On a toy tank's road axles, something has to keep each wheel from wandering toward the hull.

- The axle is a 2 mm steel wire that turns in a 2.3 mm hole in a plywood wall.
- A plastic wheel hub is pressed on the axle. Its end face is a ring from 3.5 to 5.2 mm across and stands 4.5 mm from the wall when the axle is central.
- The axle should keep 0.3 to 0.8 mm of end play on each side, so that it never binds.
- Side loads are a few newtons, at about 100 rpm, dry and without oil.
- A child threads the part on by hand, either way round, before pushing on the wheel.
- Four per tank, 80,000 a year. It should be easy to spot on a table.

A loose ring is enough here, since the hub and the wall already trap it. At 4 mm long it leaves 0.5 mm of the 4.5 mm gap as end play.

The bore is 2.2 mm, so it slips over the 2 mm axle by hand, and a 0.3 mm lead-in at both ends makes either end the right one. The outside is 5.5 mm, enough to cover the hub's 5.2 mm ring and to span the 2.3 mm hole in the wood with a broad face.

I mould it in PP, which slides dry on steel and on plywood; 80,000 a year carries the mould. One degree of draft on the outside lets it leave the tool, and takes the small end to about 5.4 mm, still wider than the hub. Orange makes it easy to find.

The part in OpenSCAD (millimetres):

```openscad
// Collar.

$fn = 96;

COLLAR_D = 5.5;  // a loose spacer between a road wheel's hub and the hull
COLLAR_L = 4;
COLLAR_BORE = 2.2;
LEAD_IN = 0.3;
DRAFT = 1;

module collar() {
    bore_r = COLLAR_BORE / 2;
    base_r = COLLAR_D / 2;
    top_r = base_r - COLLAR_L * tan(DRAFT);

    rotate_extrude()
        polygon([
            [bore_r + LEAD_IN, 0],
            [base_r, 0],
            [top_r, COLLAR_L],
            [bore_r + LEAD_IN, COLLAR_L],
            [bore_r, COLLAR_L - LEAD_IN],
            [bore_r, LEAD_IN]
        ]);
}

collar();
```
